Between a toy robot's shoulder and forearm, this link swings by hand through 141° and stays where it is left. At the shoulder it turns on a 3.0 mm bar across a slot 4.2 mm wide, which is closed 7.0 mm behind the bar and has a floor 7.0 mm below it from 4.5 mm ahead of the bar onward; 17 mm ahead of the bar the forearm turns about an axis square to the bar and to the arm, with two cheeks 4.0 mm apart whose sockets are 2.1 mm deep for 3.0 mm pins. The forearm weighs about 2 g with its centre up to 30 mm from the bar, the arm must come off and go on without tools, and 400,000 a year are wanted.

The forearm asks for 2 g x 30 mm = 0.6 mN m at the bar, so friction is enough, and one ABS moulding can be both hinge and link.

The arm is 3.9 mm thick, for the 4.2 mm slot. Its eye is 2.92 mm on the 3.0 mm bar, behind a throat of 2.64 mm, so it snaps on and then drags. A slit 1.6 mm wide reaches 4.6 mm ahead of the bar's centre and lets the jaws spring open without cracking. The jaws end 6.6 mm behind the bar, inside the slot's end.

A peg 7.5 mm ahead of the bar stands 6.95 mm towards the slot's floor, and stops the arm when it lies along the slot. At the elbow the arm thins to 3.6 mm between the cheeks, and a 3.0 mm cross pin, 7.8 mm long, enters each socket by 1.9 mm. The mould parts through the pegs.

CAD program (FreeCAD, mm):

```python
"""Upper arm. Clips on the shoulder's bar; its peg stops it in the slot, and its cross pin is the elbow."""

import math
import FreeCAD as App
import Part
from FreeCAD import Vector

DRAFT = 1
TIGHT = 0.08
BARB, SLIT, LEAD = 0.36, 1.6, 0.3  # a clip's throat under its bar, the slit that lets its jaws spring, and a pin's lead-in
BAR = 3
DISC_Z = 17.7
DISC_FLOOR = 2
ARM = [(6.6, -2.6), (6.6, 2.4), (2, 3.6), (-5, 3.6), (-10, 1.8), (-18.8, 1.8), (-18.8, -1.8), (-5, -1.8), (-2, -3)]
ARM_Z, ARM_L, ARM_T = 26.7, 17, 3.9
ARM_RELIEF = 4.6


def turned(point, angle):
    c, s = math.cos(math.radians(angle)), math.sin(math.radians(angle))
    return c * point[0] - s * point[1], s * point[0] + c * point[1]


def heading(a, b):
    return math.degrees(math.atan2(b[1] - a[1], b[0] - a[0]))


def lean(height, angle=DRAFT):
    return abs(height) * math.tan(math.radians(angle))


def inset(outline, by):
    """The outline with each side moved in."""
    sides = list(zip(outline, outline[1:] + outline[:1]))
    way = math.copysign(1, sum(a[0] * b[1] - a[1] * b[0] for a, b in sides))
    normals = [turned((0, way), heading(a, b)) for a, b in sides]
    mitres = [(m[0] + n[0], m[1] + n[1], 1 + m[0] * n[0] + m[1] * n[1]) for m, n in zip(normals[-1:] + normals, normals)]
    return [(x + by * u / k, y + by * v / k) for (x, y), (u, v, k) in zip(outline, mitres)]


def ring(outline, z):
    return Part.makePolygon([Vector(x, y, z) for x, y in outline + outline[:1]])


def plate(outline, thickness):
    """A block that is drafted both ways from its middle."""
    half = thickness / 2
    levels = [(-half, lean(half)), (0, 0), (half, lean(half))]
    return Part.makeLoft([ring(inset(outline, by), z) for z, by in levels], True, True)


def peg(at, d, high, way):
    """A pin with a lead-in at its far end."""
    lead = min(LEAD, d / 8)
    shank = Part.makeCylinder(d / 2, high - LEAD, at, way)
    tip = Part.makeCone(d / 2, d / 2 - lead, LEAD, at + way * (high - LEAD), way)
    return shank.fuse(tip)


def slot(length, width, z0, z1):
    """An oblong from the origin toward -x, with a round far end."""
    r = width / 2
    x = r - length
    edges = [
        Part.LineSegment(Vector(0, r, z0), Vector(x, r, z0)).toShape(),
        Part.Arc(Vector(x, r, z0), Vector(-length, 0, z0), Vector(x, -r, z0)).toShape(),
        Part.LineSegment(Vector(x, -r, z0), Vector(0, -r, z0)).toShape(),
        Part.LineSegment(Vector(0, -r, z0), Vector(0, r, z0)).toShape(),
    ]
    return Part.Face(Part.Wire(edges)).extrude(Vector(0, 0, z1 - z0))


def clip(d, reach, z0, z1, relief, slit=SLIT):
    """The eye of a friction hinge on a bar of d: tight on it, behind a throat that opens toward +x, and slit back to relief."""
    neck, flare = (d - BARB) / 2, lean(min(reach, d), 8)
    mouth = [(0, -neck), (d / 4, -neck), (reach, -neck - flare), (reach, neck + flare), (d / 4, neck), (0, neck)]
    eye = Part.makeCylinder((d - TIGHT) / 2, z1 - z0, Vector(0, 0, z0))
    throat = Part.Face(ring(mouth, z0)).extrude(Vector(0, 0, z1 - z0))
    return eye.multiFuse([throat, slot(relief, slit, z0, z1)]).removeSplitter()


inward, outward = Vector(0, -1, 0), Vector(0, 1, 0)
arm = plate(ARM, ARM_T)
arm = arm.cut(clip(BAR, 7, -ARM_T, ARM_T, ARM_RELIEF))
pegs = [peg(Vector(-7.5, 0, 0), BAR, ARM_Z - DISC_Z - DISC_FLOOR - 0.05, inward)]
pegs += [peg(Vector(-ARM_L, 0, 0), BAR, 3.9, way) for way in (inward, outward)]

result = arm.multiFuse(pegs).removeSplitter()
Part.show(result)
```
